This piece joins a robot's round cast base to a stand or machine bed, and stays on the robot when it is moved. Datum: the base's axis, with z = 0 at the underside of the piece.

- Above: the base's machined foot ring, 252 to 344 mm in diameter, with eight M12 threads on a 280 mm circle, the first at 22.5° from x.
- Below: a flat surface with four M16 threads on a 320 mm square. The bolts go in from above, with 30 mm washers.
- Two 10 mm dowels, at x = ±140, pass from the stand into the base and locate it directly.
- A connector box on the base overhangs the area x = ±132, y = 80 to 215.
- Screws inside the base, out to 75 mm radius, must stay reachable from below.
- Overturning moment: 1.5 kN m.
- 300 a year.

The plate must lie flat on both faces, yet be screwed to the base from below and bolted down from above. I laser-cut it from 14 mm S235 and countersink the eight M12 holes underneath. The countersinks take 7 mm of the thickness and leave 7 mm under the heads, which sit just below the surface.

It is 380 mm square, so its corners stand out past the round base and carry the M16 holes. The washers clear the connector box by 13 mm.

Tilting over a corner, the moment puts 1,500 / 0.453 = 3.3 kN on one bolt. The bolt pulls the corner away from the base's rim, so the plate bends from the two nearest M12 screws, 97 mm inward. On their line it is 279 mm wide, or 224 mm without the two countersinks, and the stress is 3,300 × 97 / (224 × 14² / 6) = 44 MPa, under a fifth of the steel's yield.

The dowel holes are 11 mm, so the plate doesn't fight the dowels. A 228 mm opening leaves the inner screws within reach.

The part in build123d (millimetres):

```python
"""Foot plate. Stays on the base, and is the flange by which the robot is bolted down from above. Its screws draw it flat against the base's machined foot."""

import math
from typing import NamedTuple
from build123d import *

FOOT_PLATE, FOOT_PLATE_T = 380, 14
CLEAR = {3: 3.4, 4: 4.5, 5: 5.5, 6: 6.6, 8: 9, 10: 11, 12: 13.5, 14: 15.5, 16: 17.5}
SUNK_R = 1.15
X, Y, Z = Vector(1, 0, 0), Vector(0, 1, 0), Vector(0, 0, 1)


def frame(origin, z_dir, x_dir=None):
    return Location(Plane(origin, x_dir or (Y if abs(Vector(z_dir).X) > 0.5 else X), z_dir))


def polar(r, angle):
    return r * math.cos(math.radians(angle)), r * math.sin(math.radians(angle))


def ring(face, pcd, count, start=0):
    return [face * Pos(*polar(pcd / 2, start + 360 * k / count)) for k in range(count)]


def spots(face, points):
    return [face * Pos(*p) for p in points]


def grid(x, y):
    return [(x, y), (-x, y), (-x, -y), (x, -y)]


class Holes(NamedTuple):
    """A pattern of holes; each place's z points out of the metal. Tapped if it has a pitch."""
    places: list
    d: float
    depth: float
    pitch: float = 0
    through: bool = False
    run: float = 0  # the length of a duct that goes on from the thread

    @property
    def drilled(self):
        return self.run or self.depth + (0 if self.through else 2 * self.pitch)


def clearance(places, d, wall):
    return Holes(places, CLEAR[d], wall, 0, True)


FOOT_BOLT, FOOT_BOLTS, FOOT_CORNER_R = 16, grid(160, 160), 25  # they go in from above
FOOT_PCD, FOOT_SCREW, FOOT_RING, FOOT_OPENING = 280, 12, (8, 22.5), 228  # countersunk screws hold the foot plate under the base: count and first angle
DOWEL = 10
FOOT_TOP = Pos(0, 0, FOOT_PLATE_T)
UNDER_FOOT = frame((0, 0, 0), -Z)
FOOT_HOLES = clearance(spots(FOOT_TOP, FOOT_BOLTS), FOOT_BOLT, FOOT_PLATE_T)
FOOT_SCREWS = clearance(ring(UNDER_FOOT, FOOT_PCD, *FOOT_RING), FOOT_SCREW, FOOT_PLATE_T)
FOOT_DOWELS = clearance(ring(FOOT_TOP, FOOT_PCD, 2), DOWEL, FOOT_PLATE_T)


def outline(points, radius=0, plane=Plane.XY, inset=0):
    """A polygon's face. A point's third number, or else radius, rounds its corner."""
    if sum(a[0] * b[1] - a[1] * b[0] for a, b in zip(points, [*points[1:], points[0]])) < 0:
        points = points[::-1]
    with BuildSketch() as sketch:
        Polygon(*[p[:2] for p in points], align=None)
        for p in points:
            if r := (p[2] if len(p) > 2 else radius):
                fillet(sketch.vertices().sort_by_distance((p[0], p[1], 0))[0], r)
        if inset:
            offset(amount=-inset)
    return plane * sketch.face()


def half_section(points):
    """The (radius, z) outline of a round piece, to revolve about z."""
    return outline(points, plane=Plane.XZ)


def turned(points, place=Pos()):
    with BuildPart() as part:
        revolve(half_section(points), Axis.Z)
    return part.part.moved(place)


def drilled(*patterns):
    """The room that patterns of holes take. A blind thread's drill runs on past the tap, and a duct ends in the drill's point."""
    rooms = []
    for h in patterns:
        r, core = h.d / 2, (h.d - h.pitch) / 2
        below = [(core, -h.depth), (core, -h.drilled)] if h.drilled > h.depth else []
        room = turned([(0, 0), (r, 0), (r, -h.depth), *below, (0, -h.drilled - 0.6 * core * bool(h.run))])
        rooms += [room.moved(p) for p in h.places]
    return rooms


def countersunk(holes, d):
    """The room of ISO 10642 heads over a pattern."""
    r = SUNK_R * d
    return [turned([(0, 0), (r, 0), (0, -r)], p) for p in holes.places]


with BuildPart() as plate:
    with BuildSketch():
        RectangleRounded(FOOT_PLATE, FOOT_PLATE, FOOT_CORNER_R)
        Circle(FOOT_OPENING / 2, mode=Mode.SUBTRACT)
    extrude(amount=FOOT_PLATE_T)
    add(drilled(FOOT_HOLES, FOOT_SCREWS, FOOT_DOWELS), mode=Mode.SUBTRACT)
    add(countersunk(FOOT_SCREWS, FOOT_SCREW), mode=Mode.SUBTRACT)

result = plate.part
```
